The top bar of an access panel's frame lies behind 12.5 mm plasterboard round a 306 to 310 mm square cutout, meets jambs of the same profile at 45 degrees, and takes the fitter's 3.5 mm self-drilling screws from the room; damp rooms, 50,000 a year. With depths from the board's back and heights from the panel's centre, it borders a 300 mm door, 13 mm forward, with a 1.5 mm gap, and stops the door's rim (height 149, depth 4.4) after about 4 mm under 150 N; as the sill, the same profile must fit a throat between radii 20.45 and 22.65 about an axis 12.25 mm forward at height 149.25. At height 164 it holds 1.5 mm steel plates, 15.2 wide with 9.6 mm necks, by edge notches 144 and 90.15 mm left and 99.85 and 144 mm right of its middle, and one loosely at 3 mm right.

Head, sill and jambs share one profile, so I extrude it in 6063-T6, saw the mitres and powder coat it. The 1.4 mm rim measures 305.8 mm across the frame before its coat, so a 306 cutout only just takes it. The web runs out to height 173 and laps the board by 18 to 20 mm when the frame is centred. Five grooves, 0.3 mm deep, catch the screws' points; behind the outer one the slot is open, so a screw cuts only the web.

The ledge is an arc from radius 20.85 to 22.25, which leaves 0.4 mm a side in the throat. Its front, at depth 8.6, stops the door after 4.2 mm.

The rear slot, 15.6 by 1.8 mm, leaves room for the coat round the plates, and its 10.4 mm mouth passes their necks. Once they are in, both lips are dented 0.8 mm into the notches, uncut, so a plate can neither slide nor turn. The loose plate gets only the outer dent.

The part in CadQuery (millimetres):

```python
"""Frame head. It lies along x, with y into the wall from the board's back and z up. Its origin is on the middle of the slot,
164 mm above the panel's centre."""

import math

import cadquery as cq

OVERALL, DOOR, GAP = 346, 300, 1.5
RIM_HEIGHT = 13                                     # mates with standard 12.5 mm lining
WALL, BEAD = 1.4, 1.5                               # frame rim and webs; round front edge of the door's rim
RIBS, RIB_PITCH, RIB_EDGE = 5, 2.3, 6.6             # grooves along the flange, from its outer edge; they catch the fixing screws' points
RIB_WIDTH, RIB_DEPTH = 1, 0.3
SLOT, SLOT_HEIGHT, MOUTH, LIP = 15.6, 1.8, 10.4, 1.2                # slot for the steel plates, with room for the coat
STAKE_LENGTH, STAKE_DEPTH, STAKE_RAMP = 7, 0.8, 2.2                 # a dent in each of its lips, with sides of 20 degrees
REBATE, REBATE_REACH = 8.6, 6                                       # the frame's ledge, which stops the push and carries the tongues
T = 1.5
KEY_STAKE = 20
CLIP_STAKE = 11
ANCHOR_X = 8
LATCH_X = 95
CAM_Z = 2.4
CAM_HEIGHT = 6
BACK = WALL + SLOT_HEIGHT + LIP
OPENING = DOOR / 2 + GAP
LEDGE_BACK = REBATE + WALL                                          # latch plates, hinge cheeks and the frame's anchor bear on it
FRAME_LINE = OVERALL / 2 - LIP - SLOT / 2
LATCH_PLATES = [x - CAM_Z - (CAM_HEIGHT + T) / 2 for x in (-LATCH_X, LATCH_X)]      # the clips' uprights, along their bars
AXIS_Y, AXIS_Z = BEAD / 2 - RIM_HEIGHT, (DOOR - BEAD) / 2           # the door turns about its lower bead
LEDGE_R = LEDGE_BACK - AXIS_Y                                       # the ledge is an arc about that axis


def profile():
    """The plane of the frame's section, at the bar's left end."""
    return cq.Workplane("YZ", origin=(-OVERALL / 2, 0, 0))


def span(x0, x1, y0, y1):
    """A rectangle between two pairs of limits, extruded along the bar."""
    return profile().moveTo((x0 + x1) / 2, (y0 + y1) / 2).rect(abs(x1 - x0), abs(y1 - y0)).extrude(OVERALL)


def slot_bar():
    return (
        span(0, BACK, -SLOT / 2 - LIP, SLOT / 2 + LIP)
        .edges("|X").fillet(LIP / 3)
        .cut(span(WALL, WALL + SLOT_HEIGHT, -SLOT / 2, SLOT / 2))
        .cut(span(WALL, BACK, -MOUTH / 2, MOUTH / 2))
    )


def ledge_bar(low, high):
    """The curved ledge between two heights."""
    def point(r, z):
        return AXIS_Y + math.sqrt(r**2 - (z + FRAME_LINE - AXIS_Z)**2), z

    inner, middle = LEDGE_R - WALL, (low + high) / 2
    return (
        profile()
        .moveTo(*point(inner, low))
        .threePointArc(point(inner, middle), point(inner, high))
        .lineTo(*point(LEDGE_R, high))
        .threePointArc(point(LEDGE_R, middle), point(LEDGE_R, low))
        .close()
        .extrude(OVERALL)
        .edges("|X").fillet(LIP / 3)
    )


def frame_bar():
    rim, wall = OPENING - FRAME_LINE, -SLOT / 2 - LIP
    bar = (
        slot_bar()
        .union(span(0, WALL, rim + WALL / 2, 0))
        .union(span(-RIM_HEIGHT, WALL, rim, rim + WALL).edges("|X").fillet(LIP / 3))
        .union(span(0, REBATE - LIP / 3, wall, wall + LIP))
        .union(ledge_bar(rim - REBATE_REACH, wall + LIP))
    )
    for i in range(RIBS):
        z = SLOT / 2 + LIP - RIB_EDGE - i * RIB_PITCH
        groove = [(0, z - RIB_WIDTH / 2), (RIB_DEPTH, z), (0, z + RIB_WIDTH / 2)]
        bar = bar.cut(profile().polyline(groove).close().extrude(OVERALL))
    return bar


def dent():
    """A stake's dent in a lip: deepest at the free edge, and running out toward both ends and the lip's root."""
    end, root = STAKE_LENGTH / 2, -SLOT / 2
    ramp = (
        cq.Workplane("YZ", origin=(-STAKE_LENGTH, 0, 0))
        .polyline([(0, root), (-STAKE_DEPTH, root + STAKE_RAMP), (-STAKE_DEPTH, -MOUTH / 2), (0, -MOUTH / 2)])
        .close()
        .extrude(2 * STAKE_LENGTH)
    )
    return (
        cq.Workplane("XY", origin=(0, 0, root))
        .polyline([(-end, 0), (STAKE_RAMP - end, -STAKE_DEPTH), (end - STAKE_RAMP, -STAKE_DEPTH), (end, 0)])
        .close()
        .extrude((SLOT - MOUTH) / 2)
        .intersect(ramp)
    )


def staking(stakes, anchors):
    """How far the lips are bent. Straight punches dent the inner lip. One toothed blade closes the whole outer lip on the plates
    and dents it; it strikes at 15 degrees from outside, clear of what stands on the plates."""
    punch = dent()
    tooth = punch.rotate((0, 0, 0), (0, 1, 0), 180)
    bent = (
        profile()
        .polyline([(0, SLOT / 2), (T - SLOT_HEIGHT, MOUTH / 2), (0, MOUTH / 2)])
        .close()
        .extrude(OVERALL)
    )
    for x in stakes:
        bent = bent.union(punch.translate((x, 0, 0)))
    for x in stakes + anchors:
        bent = bent.union(tooth.translate((x, 0, 0)))
    return bent


line = FRAME_LINE
clips = LATCH_PLATES
anchors = [-ANCHOR_X]

bent = staking([KEY_STAKE - line, line - KEY_STAKE, *(x + CLIP_STAKE for x in clips)], [x + CLIP_STAKE for x in anchors])

# the mitres at both ends meet at the middle of the frame
mitres = (
    cq.Workplane("XZ", origin=(0, OVERALL / 2, 0))
    .polyline([(0, -line), (line + SLOT, SLOT), (-line - SLOT, SLOT)])
    .close()
    .extrude(OVERALL)
)

result = (
    frame_bar()
    .union(bent.translate((0, BACK - LIP, 0)))
    .cut(bent.translate((0, BACK, 0)))
    .intersect(mitres)
)
```
